The controls of a driverless vehicle are to be wired on the bench and dropped in as one unit. This part carries them: a mounting rail 435 mm long with six modules, seven boxes with screw ears for M4, a 100 x 70 mm circuit board, and two M6 pillars for a cable support; about 5 kg in all. It lies on a steel bed plate, over an opening of 614 x 240 mm. From the vehicle's centre, the room runs 340 mm to each side and from 68 to 400 mm forwards. A bracket foot, 64 mm wide, stands on the bed at the middle of the front edge and reaches back to 365 mm. The bracket is screwed on after the controls are in, for its upper arm, 116 mm above the bed, carries a cable trough back over the whole room. The vehicle shakes, indoors and dry. 50 are made a year.

One flat plate, 670 x 325 mm, fills the room and rests on the bed's rim round almost all of the opening. Four M6 screws near its corners hold it, so the wired unit drops in from above, before the bracket is fitted, and is fixed from above.

It is laser-cut from 6 mm aluminium and weighs about 3.5 kg; steel would weigh three times as much. Six millimetres also gives the M4 screws seven turns of thread, so the rail and the boxes screw straight into the plate, without loose nuts underneath. The circuit board stands on four pressed-in standoffs, for which the holes are drilled to 4.2 mm.

A notch in the front edge passes the bracket's foot with 6 mm to spare at its sides and back. The plate is left bare.

The part in build123d (millimetres):

```python
"""Control tray."""

from build123d import *

BED_Y = 400
SHELF_PILLAR = (6, 10, 100, 16)
BRIDGE_Y = 365
TROUGH = (64, 25, 2)
TRAY_X, TRAY_Y, TRAY_T, TRAY_SCREWS = 335, (-395, -70), 6, [(x, y) for x in (-323, 323) for y in (-378, -88)]
RAIL_Y = -165
RAIL_SCREWS_X = (-305, -105, 95)
TRAY_UNITS = {"Navigation computer": ([(-215, -320)], (170, 90, 55)), "Gyro": ([(-75, -330)], (36, 36, 20)), "Fuse holder": ([(240, -150)], (90, 36, 35)),
              "Control fuse": ([(240, -100)], (50, 24, 30)), "Contactor": ([(275, -230)], (54, 54, 60)), "Charge diode": ([(170, -230)], (90, 54, 40)),
              "Bus bar": ([(220, -320)], (150, 56, 30))}  # places and size
OUTPUT_BOARD_AT = (50, -315)
OUTPUT_BOARD_PITCH = (90, 60)
TIE_BAR_AT = (210, -186)
TIE_BAR_PITCH = 180
EAR_REACH = 7
FREE = {3: 3.4, 4: 4.5, 5: 5.5, 6: 6.6, 8: 9, 10: 11, 12: 13.5, 16: 17.5}  # clearance holes
CUT = Mode.SUBTRACT


def about(middle, size):
    return (middle - size / 2, middle + size / 2)


def both(half):
    return (-half, half)


def grid(us, vs):
    return [(u, v) for u in us for v in vs]


def oblong(u, v, r=0, mode=Mode.ADD):
    with Locations((sum(u) / 2, sum(v) / 2)):
        size = (abs(u[1] - u[0]), abs(v[1] - v[0]))
        return RectangleRounded(*size, r, mode=mode) if r else Rectangle(*size, mode=mode)


def holes(d, points):
    with Locations(*points):
        Circle(d / 2, mode=CUT)


def ears(size):
    return grid(both(size[0] / 2 + EAR_REACH), [0])


OUTPUT_BOARD_HOLES = grid(both(OUTPUT_BOARD_PITCH[0] / 2), both(OUTPUT_BOARD_PITCH[1] / 2))
STANDOFFS = [(OUTPUT_BOARD_AT[0] + u, OUTPUT_BOARD_AT[1] + v) for u, v in OUTPUT_BOARD_HOLES]
UNIT_SCREWS = [(x + u, y + v) for spots, size in TRAY_UNITS.values() for x, y in spots for u, v in ears(size)]
STANDOFF_D = 4.2
TIE_BAR_PILLARS = grid(about(TIE_BAR_AT[0], TIE_BAR_PITCH), [TIE_BAR_AT[1]])

with BuildPart() as p:
    with BuildSketch():
        oblong(both(TRAY_X), TRAY_Y, 6)
        oblong(both(TROUGH[0] / 2 + 6), (-BED_Y - 10, 6 - BRIDGE_Y), 6, CUT)  # round the cable bridge's foot
        holes(FREE[6], TRAY_SCREWS)
        holes(4, UNIT_SCREWS + grid(RAIL_SCREWS_X, [RAIL_Y]))
        holes(STANDOFF_D, STANDOFFS)
        holes(SHELF_PILLAR[0], TIE_BAR_PILLARS)
    extrude(amount=TRAY_T)

result = p.part
```
